- 3,000 a year, for the holding brakes of robot wrist joints.
- Job: turn with the motor shaft through a friction clutch, and be caught by two blocks when power goes.
- All radii are from the shaft's axis.
- Shaft: radius 14.95. This piece must be able to slip round it.
- Clutch linings on both faces: radius 15.2 to 19, pressed with 33 N.
- Blocks: opposite each other, 5 mm wide, inner ends at radius 19.7. They belong to a ring of inner radius 25.2.
- Blow at full speed: about 320 N from each block.
- The joint, geared down 100:1, may run on by 1° at most before a tooth meets a block.

One degree at the joint is 100° at the motor. The blocks are opposite, so an even number of teeth lets both catch at once. Two teeth would allow 180°; four allow 90°, which is 0.9° at the joint.

The teeth reach radius 24.5, leaving 0.7 mm to the ring and 4.8 mm of overlap with the blocks. Each is 4 mm wide. Teeth and blocks have parallel sides, so their flanks meet at 13°, and the block's inner corner strikes the tooth at radius 19.9. A blow of 320 N thus lands about 0.9 mm out from the root, and the bending stress is 320 × 0.9 / (1.52 × 4² / 6) = 71 MPa, with a mean shear of 320 / (1.52 × 4) = 53 MPa. Hard spring steel bears that and resists wear at the edges.

The hub is a plain ring out to radius 19, the same as the linings, so they bear on it fully. The bore of radius 15.1 leaves it free to slip on the shaft. Roots are rounded by 0.6 mm.

Everything lies in one plane, so it is laser cut from 1.52 mm hard strip.

CAD program (CadQuery, mm):

```python
"""Small ratchet."""

import math
import cadquery as cq

DISC_T = 1.52
RATCHET_R = 24.5
RATCHET_TEETH = 4
TOOTH_W = 4
LINING_W = 4

carrier = 34
journal = 15
brake = 0  # added to the radii of the brake
lining = journal + LINING_W


def corners_on(body, r):
    return body.edges("|Z").filter(
        lambda e: abs(math.hypot(e.Center().x, e.Center().y) - r) < 0.01 and abs(e.Center().y) > 0.01
    )


def disc(r):
    return cq.Workplane("XY").circle(r).extrude(DISC_T)


teeth = (
    cq.Workplane("XY")
    .polarArray((journal + carrier) / 2, 180 / RATCHET_TEETH, 360, RATCHET_TEETH)
    .rect(carrier - journal, TOOTH_W)
    .extrude(DISC_T)
    .intersect(disc(RATCHET_R + brake))
)

ratchet = disc(lining).union(teeth)
ratchet = corners_on(ratchet, lining).fillet(0.6 + brake / 5)

result = ratchet.cut(disc(journal + 0.1))
```
